A wire feeder hangs on a welded bracket at the side of an upright steel ram, and the bracket must come off for service. Needed is the piece that joins the two. Heights count from the underside of the 20 mm flange welded to the ram's lower end, sideways positions from the ram's centreline. The ram's side is flat, with a 10 mm wall. Two stiffening ribs on it, up to 140 mm high, leave 134 mm between them. The bracket ends in an angle: an upright leg 6 mm thick, from 10 to 16 mm beside the centreline and 90 to 160 mm high, with a level leg on top, 6 mm thick, from 10 to 50 mm. Feeder and lines pull down with 150 N, 263 mm out. Make 40 a year.

The bracket has to come off, so its end is welded to a small plate that is screwed to the ram. The plate is laser-cut from 6 mm S235, like the legs it is welded to.

Its height of 82 mm covers the 76 mm angle with 3 mm left above and below for the weld. Its width of 118 mm leaves 8 mm free to the rib on each side. The ribs are 10 mm thick, and the fillets that weld them to the ram have legs of 5 mm or more: a plate 126 mm wide, with 4 mm free, would ride on them and couldn't lie flat. From the holes' centres to the edge there are still 11 mm.

Four 9 mm holes for M8 screws sit 96 mm apart across and 40 mm apart in height. That keeps the screw heads clear of the upright leg and just below the level one. The ram's 10 mm wall is thick enough to be tapped, so no nuts are needed inside it. The load's moment of 39 N m pulls each upper screw with only about 300 N. The corners have a 5 mm radius.

The model, in CadQuery:

```python
"""Booster foot. The origin is the middle of its back, which lies against the ram on the centreline, 128 mm high; x runs sideways, y along the height, z out from the ram."""

import cadquery as cq

CLEAR = {3: 3.4, 4: 4.5, 5: 5.5, 6: 6.6, 8: 9, 10: 11, 12: 13.5, 16: 17.5, 24: 25}
BOOSTER_T = 6
BOOSTER_FOOT = (118, 82)  # the width clears the welds of the ram's ribs
BOOSTER_FOOT_HOLES = [(x, y) for x in (-48, 48) for y in (-20, 20)]


result = (
    cq.Workplane("XY")
    .rect(*BOOSTER_FOOT)
    .extrude(BOOSTER_T)
    .edges("|Z")
    .fillet(5)
    .faces(">Z")
    .workplane(origin=(0, 0, BOOSTER_T))
    .pushPoints(BOOSTER_FOOT_HOLES)
    .hole(CLEAR[8])
)
```
